- Spur wheel that passes torque to the last pinion of a servo's gear train.
- Datum: the upper thrust face on the wheel's axis, depths downward. Keep 0.1 mm clear of that face.
- Driven by an 11-tooth bronze pinion, module 0.4, shift 0.4, 20 degrees, 9.62 mm away, with teeth at depths 0.15 to 4.4. Reduction 3.27:1.
- Pressed on a steel spigot with 12 stub teeth, 5.65 mm over them.
- The output shaft is 11.2 mm away on the other side. It has a 6.7 mm collar beside this wheel, and a larger gear whose top is at a depth of 3.0.
- 0.52 N m at stall; greased.
- 50,000 needed a year.

The ratio sets 36 teeth, and a shift of 0.15 suits the 9.62 mm centres. The wheel measures 15.32 mm over its tips, which leaves 0.19 mm to the output shaft's collar. There is no room for a coarser tooth, so strength has to come from the width.

At stall the teeth carry 0.52 N m / 7.2 mm = 72 N. The wheel is 2.2 mm thick and overlaps its pinion by 2.15 mm: 72 / (2.15 x 0.4) = 84 MPa, or about 160 MPa with the tooth form and load sharing counted. Brass carries that and is quick to turn and hob. The wheel's underside still passes 0.7 mm above the output gear.

The 5.6 mm bore is 0.05 mm smaller than the spigot, whose hard stub teeth bite in the softer brass. Both mouths are broken by 0.15 mm to start the press.

The part in CadQuery (millimetres):

```python
"""Third wheel. Origin: the middle of its underside, 2.3 mm below the upper thrust face; z points up."""

import math
import cadquery as cq

module, teeth, shift, backlash, pressure = 0.4, 36, 0.15, 0.02, 20
tip_d = module * (teeth + 2 + 2 * shift)
root_d = tip_d - 4.5 * module

BREAK = 0.15


def tooth_gaps(height):
    """The gaps between the involute teeth of the gear; a tooth points along +x."""
    angle = math.radians(pressure)
    pitch_r, tip_r = module * teeth / 2, tip_d / 2
    base_r, root_r = pitch_r * math.cos(angle), root_d / 2
    thickness = module * (math.pi / 2 + 2 * shift * math.tan(angle)) - backlash
    involute = lambda a: math.tan(a) - a

    def flank(r, side):
        half_tooth = thickness / (2 * pitch_r) + involute(angle) - involute(math.acos(min(base_r / r, 1)))
        half_gap = math.pi / teeth - half_tooth
        return r * math.cos(half_gap), side * r * math.sin(half_gap)

    end_r = tip_r + 0.02
    radii = [base_r + (end_r - base_r) * (k / 5) ** 1.5 for k in range(6)]
    gap = (
        cq.Workplane("XY")
        .moveTo(*flank(root_r, 1))
        .lineTo(*flank(base_r, 1))
        .spline([flank(r, 1) for r in radii])
        .lineTo(end_r + module, 0)
        .lineTo(*flank(end_r, -1))
        .spline([flank(r, -1) for r in reversed(radii)])
        .lineTo(*flank(root_r, -1))
        .threePointArc((root_r, 0), flank(root_r, 1))
        .close()
        .val()
    )
    return (
        cq.Workplane("XY")
        .polarArray(0, 180 / teeth, 360, teeth)
        .eachpoint(lambda loc: gap.moved(loc), useLocalCoordinates=True)
        .extrude(height)
    )


bore = 5.6
thickness = 2.2

wheel = (
    cq.Workplane("XY")
    .circle(tip_d / 2)
    .circle(bore / 2)
    .extrude(thickness)
    .edges("%CIRCLE")
    .edges(cq.selectors.RadiusNthSelector(0))
    .chamfer(BREAK)
    .cut(tooth_gaps(thickness))
)

result = wheel
```
